The last and hardest-worked pinion of a servo turns freely on a fixed, greased 3 mm h6 pin. From its lower end at z = 0, where another gear's end face runs against it, it drives a brass wheel (30 teeth, module 0.8, 25°, profile shift -0.25, z = 0 to 7.5 mm, axis 16.8 mm away) with 264 N at stall; it is itself turned with 1.4 N m by a steel wheel with a 7.00 mm bore, lying at z = 7.8 to 10.6 mm, which must be fixed to it. A brass thrust face stands at z = 11.0 mm, and 30,000 pinions a year are needed.

The wheel and the centre distance leave 2 x 16.8 / 0.8 - 30 = 12 teeth. At 25° twelve teeth are just free of undercut, and the +0.25 shift that pairs with the wheel thickens them further.

The part is 42CrMo4, turned, hobbed, hardened and ground. Each of its teeth works two and a half times per turn of the brass wheel, and its bore slides on the pin, so both surfaces have to be hard.

The teeth run 7.8 mm, past the brass wheel's full face, and their ends form the shoulder on which the driving wheel seats. Above it a stub is ground to 7.03 mm, a 0.03 mm press in the wheel. It fits under the 8 mm root diameter, so the shoulder is complete all round. The stub is 3.0 mm long and ends 0.2 mm above the wheel, so only its own end can touch the thrust face.

The bore is 3.03 mm, because the press closes it by about 0.01 mm.

The model, in build123d:

```python
"""Third pinion."""

import math
from typing import NamedTuple
from build123d import *

class Gear(NamedTuple):
    module: float
    teeth: int
    shift: float
    thinned: float  # the tooth's share of the backlash
    angle: float = 20  # pressure angle

    @property
    def pitch_r(self):
        return self.module * self.teeth / 2

    @property
    def tip_r(self):
        return self.pitch_r + self.module * (1 + self.shift)

    @property
    def root_r(self):
        return self.pitch_r - self.module * (1.25 - self.shift)


BARE = 0.03
PINION_1 = Gear(0.4, 12, 0.4, BARE)
PINION_2 = Gear(0.6, 10, 0.15, BARE, 25)
PINION_3 = Gear(0.8, 12, 0.25, BARE, 25)
PINION_3_Z = (39.4, 50.2)
STUB_3_Z = (47.2, 50.2)
WHEEL_BORE = {PINION_1: 4, PINION_2: 4.5, PINION_3: 7}
STUB_PRESS = {PINION_1: 0.03, PINION_2: 0.04, PINION_3: 0.03}  # the stub is ground so much over the wheel's bore
PINION_BORE = 3.03
SMALL_CHAMFER = 0.15


def polar(r, angle):
    return r * math.cos(math.radians(angle)), r * math.sin(math.radians(angle))


def level(z):
    return Plane.XY.offset(z)


def height(span):
    return span[1] - span[0]


def turned(*profile):
    """A solid of revolution about z from its (radius, z) corners."""
    with BuildPart() as solid:
        with BuildSketch(Plane.XZ):
            Polygon(*profile, align=None)
        revolve(axis=Axis.Z)
    return solid.part


def half_tooth(gear, r):
    """Half the angle of a tooth at a radius: an involute above the base circle, radial below it."""
    involute = lambda a: math.tan(a) - a
    pressure = math.radians(gear.angle)
    base = gear.pitch_r * math.cos(pressure)
    thickness = gear.module * (math.pi / 2 + 2 * gear.shift * math.tan(pressure)) - gear.thinned
    return math.degrees(thickness / 2 / gear.pitch_r + involute(pressure) - involute(math.acos(base / max(r, base))))


def toothed(gear):
    """The gear's outline, a tooth on the x axis."""
    pitch, outside = 360 / gear.teeth, gear.tip_r + 0.1 * gear.module
    start = max(gear.root_r, gear.pitch_r * math.cos(math.radians(gear.angle)))
    radii = [start + (outside - start) * (k / 4) ** 1.5 for k in range(5)]
    edges = []
    for k in range(gear.teeth):
        at = lambda r, side, turn=k * pitch: polar(r, turn + side * half_tooth(gear, r))
        edges += [Edge.make_spline([Vector(at(r, side)) for r in radii]) for side in (-1, 1)]
        edges.append(Edge.make_line(at(outside, -1), at(outside, 1)))
        edges.append(Edge.make_three_point_arc(at(gear.root_r, 1), polar(gear.root_r, (k + 0.5) * pitch), at(gear.root_r, -1, (k + 1) * pitch)))
        if start > gear.root_r:
            edges += [Edge.make_line(at(gear.root_r, side), at(start, side)) for side in (-1, 1)]
    return Face(Wire(edges))


def pinion_profile(gear, span, stub):
    """From the end of the stub at z = 0. The wheel seats on the ends of the teeth."""
    r, stub_r, bore, length, c = gear.tip_r, (WHEEL_BORE[gear] + STUB_PRESS[gear]) / 2, PINION_BORE / 2, height(span), SMALL_CHAMFER
    return [(bore, c), (bore + c, 0), (stub_r - c, 0), (stub_r, c), (stub_r, height(stub)), (r, height(stub)), (r, length - c), (r - c, length), (bore, length)]


blank = turned(*pinion_profile(PINION_3, PINION_3_Z, STUB_3_Z))
gear = PINION_3

box = blank.bounding_box()
with BuildPart() as cut:
    extrude(level(box.min.Z - 1) * toothed(gear), box.size.Z + 2, dir=(0, 0, 1))
    add(blank, mode=Mode.INTERSECT)

result = cut.part
```
